We need 3,000 a year of the fixed half of a small rotary oil valve. It sits in a 9 mm reamed hole, 27 mm deep from the aluminium block's underside. The hole's first 1.9 mm are widened to 10.6 mm for a 9 × 1 mm O-ring. The sleeve must back a check valve at the top against oil at up to 21 MPa, and feed it low-pressure oil. A 4.985 mm hardened plug turns inside, reaching 23 mm up, with 2.5 mm cross ports at 6 and 19 mm and a 3 mm bore that joins them and is open at the top. The outlet passage meets the hole 6 mm up, at 0 degrees; the inlet, at up to 21 MPa, 19 mm up. Fully open, the plug's upper ports point to 105 and 285 degrees. Below the block a retainer leaves 1.05 mm of height. Its wall stands 5.4 mm from the axis at -90 degrees, and a twin valve's axis is 12 mm away at +90 degrees.

The running fit decides the material. With only 0.015 mm of play on the plug, both surfaces must be hard and round, so the sleeve is stainless 420, turned, hardened and ground, with a 5 mm bore right through. Its open top passes oil to the check valve while its rim backs it.

Two opposed 2.5 mm inlets at 105 and 285 degrees keep the oil from pushing the plug sideways. An outside groove, 5 mm wide and 7 mm at its floor, brings oil to both. The wall there is 1 mm, and 21 MPa squeezes it at the bore with 2 × 21 × 3.5² / (3.5² - 2.5²) = 86 MPa. At the inlets' edges it is about three times as much, 260 MPa, which hardened 420 bears easily. An inside groove round the outlet keeps the lower port connected at every angle, and a single 3.8 mm hole leads out.

The shank is 9.025 mm for a press fit. The block then grips it with about 80 MPa and closes the bore by about 0.006 mm, over a third of the plug's play. Under the outside groove it doesn't touch the sleeve, and the bore hardly closes, so a bore ground larger beforehand would leak more at the inlets. Instead the bore is ground to 5 mm, and honed back to 5 mm once the sleeve is in the block. The check valve already sits above it then, so a rubber stopper 2 mm thick first goes up the bore and covers the valve's inlet. Of the 4 mm between the plug's end and the valve, that leaves the hone 2 mm to run out. Bore and passages are flushed clean of grit before the stopper is hooked out and the plug goes in. A 1 mm flange shuts in the O-ring and rests on the retainer against the oil's thrust. Its two flats, 5.35 and 5.95 mm from the axis, fit the wall and the twin and so set the inlets' angle.

CAD program (build123d, mm):

```python
"""Bending sleeve, open at its top, where it backs the check valve. The block's underside is at z = 32, and the sleeve's axis is the z axis.
With side = 1 the program makes the twin valve's straightening sleeve, which is shut at its top and is fed round its nose."""

import math
from typing import NamedTuple
from build123d import *

def polar(radius, degrees):
    return radius * math.cos(math.radians(degrees)), radius * math.sin(math.radians(degrees))


SEAT_PRESS = 0.025
BLOCK_BOTTOM = 32
PLUG_Y = 6
PLUG_D = 5  # the sleeve's bore, honed back to this size after pressing
PLUG_TOP = 55
SLEEVE_D = 9
SLEEVE_WAIST = 7
SLEEVE_FLANGE = 14
SLEEVE_FLANGE_T = 1
PORT_RESERVOIR = 38
PORT_LOWER = 51
CHECK_Z = 59
METER_D = 2.5
VALVE_OPEN = {"bending": 105, "straightening": 0}
MOUNT_CHANNEL = 11.4


def outline(*runs):
    """A closed sketch through corners (x, y), rounded corners (x, y, radius) and lists of points, which are splines."""
    with BuildSketch(mode=Mode.PRIVATE) as sketch:
        with BuildLine():
            for run, following in zip(runs, runs[1:] + runs[:1]):
                if isinstance(run, list):
                    Spline(*run)
                a, b = run[-1] if isinstance(run, list) else run[:2], following[0] if isinstance(following, list) else following[:2]
                if a != b:
                    Line(a, b)
        make_face()
        for x, y, radius in (r for r in runs if isinstance(r, tuple) and len(r) == 3):
            fillet(sketch.vertices().sort_by_distance((x, y, 0))[0], radius)
    face = sketch.sketch.face()
    return face if face.normal_at().Z > 0 else -face


def panel(x0, x1, y0, y1, radius=0):
    return outline(*[(x, y, radius) if radius else (x, y) for x, y in ((x0, y0), (x1, y0), (x1, y1), (x0, y1))])


def along_z(sketch, z0, z1):
    return Solid.extrude(Plane.XY.offset(z0) * sketch, (0, 0, z1 - z0))


def aimed(at, way, x_dir=None):
    """A place whose z axis points along way."""
    return Plane(origin=at, x_dir=x_dir, z_dir=way).location


X = Vector(1, 0, 0)
Z = Vector(0, 0, 1)
COARSE = {1.6: 0.35, 2: 0.4, 2.5: 0.45, 3: 0.5, 4: 0.7, 5: 0.8, 6: 1, 8: 1.25, 10: 1.5}
POINT = math.tan(math.radians(20)) / 2  # a 140 degree drill's point, in diameters


class Bore(NamedTuple):
    """A hole from its mouth. kind: "drill", "flat" (flat floor), "ream", "bore" (flat floor, to a fit) or "tap"."""
    at: tuple
    way: Vector
    d: float
    depth: float
    kind: str = "drill"
    through: bool = False
    lead: float = 0  # chamfer or countersink at the mouth
    fine: float = 0  # pitch, if not coarse
    cone: float = 90  # the lead's whole angle; 60 lets a seal in
    square: bool = False  # a tapped hole with a flat floor

    @property
    def pitch(self):
        return self.fine or COARSE[self.d]

    @property
    def pilot(self):
        """Diameter and full depth of the drill that goes first."""
        if self.kind == "tap":
            return round(self.d - self.pitch, 2), self.depth + (0 if self.through else 2 * self.pitch)
        return (round(self.d - 0.2, 1), self.depth + (0 if self.through else 1)) if self.kind == "ream" else (self.d, self.depth)


def turned(profile):
    """A solid of revolution about z from (radius, z) corners."""
    return Solid.revolve(Plane.XZ * outline(*profile), 360, Axis.Z)


def drill(bores):
    for b in bores:
        r, (pilot, deep) = b.d / 2, b.pilot
        tip = 0 if b.through or b.square or b.kind in ("flat", "bore") or b.d > 14 else pilot * POINT
        corners = [(0, 0), (r + b.lead, 0), (r, b.lead / math.tan(math.radians(b.cone / 2))), (r, b.depth), (pilot / 2, b.depth), (pilot / 2, deep), (0, deep + tip)]
        add(aimed(b.at, b.way) * turned(list(dict.fromkeys(corners))), mode=Mode.SUBTRACT)


def groove(inner_d, outer_d, z, width):
    add(turned([(inner_d / 2, z), (outer_d / 2, z), (outer_d / 2, z + width), (inner_d / 2, z + width)]), mode=Mode.SUBTRACT)


def stepped(z, *steps):
    """A round body from z upward, in steps (diameter, top, chamfer below, chamfer above)."""
    corners = [(0, z)]
    for d, top, below, over in steps:
        corners += [(d / 2 - below, z), (d / 2, z + below), (d / 2, top - over), (d / 2 - over, top)]
        z = top
    add(turned(list(dict.fromkeys(corners + [(0, z)]))))


SLEEVE_BOTTOM, WALL_REACH = BLOCK_BOTTOM - SLEEVE_FLANGE_T, MOUNT_CHANNEL - PLUG_Y
INLET_GROOVE, OUTLET_GROOVE = (PORT_LOWER - 2.5, 5), (PORT_RESERVOIR - 2, 4)  # from, width
SLEEVE_NOSE, SLEEVE_END = (PORT_LOWER - 4, PLUG_TOP + 2.5), {-1: CHECK_Z, 1: PLUG_TOP + 0.5}


def sleeve_bores(side):
    """Two opposed inlets, where the plug's ports stand when the bending (-1) or straightening (1) valve is wide open; and the outlet."""
    across = Vector(polar(1, VALVE_OPEN["bending" if side < 0 else "straightening"]))
    return [Bore(tuple(across * SLEEVE_D / 2 + Z * PORT_LOWER), -across, METER_D, SLEEVE_D, through=True),
            Bore((SLEEVE_D / 2 + 0.1, 0, PORT_RESERVOIR), -X, 3.8, 2.5, through=True)]


def sleeve_flats(side):
    """They clock it against its twin and the retainer's wall."""
    return [along_z(panel(-12, 12, *sorted((y, math.copysign(14, y)))), SLEEVE_BOTTOM, BLOCK_BOTTOM + 0.2) for y in (side * (WALL_REACH - 0.05), -side * (PLUG_Y - 0.05))]


side = -1

shank = SLEEVE_D + SEAT_PRESS
with BuildPart() as sleeve:
    if side < 0:
        stepped(SLEEVE_BOTTOM, (SLEEVE_FLANGE, BLOCK_BOTTOM, 0, 0), (shank, CHECK_Z, 0, 0.4))
        groove(SLEEVE_WAIST, SLEEVE_D + 1, *INLET_GROOVE)
    else:
        stepped(SLEEVE_BOTTOM, (SLEEVE_FLANGE, BLOCK_BOTTOM, 0, 0), (shank, SLEEVE_NOSE[0], 0, 0.4), (SLEEVE_WAIST, SLEEVE_NOSE[1], 0, 0.4))
    drill([Bore((0, 0, SLEEVE_BOTTOM), Z, PLUG_D, SLEEVE_END[side] - SLEEVE_BOTTOM, "bore", lead=0.4, cone=60), *sleeve_bores(side)])
    groove(PLUG_D - 1, SLEEVE_WAIST, *OUTLET_GROOVE)
    add(sleeve_flats(side), mode=Mode.SUBTRACT)

result = sleeve.part
```
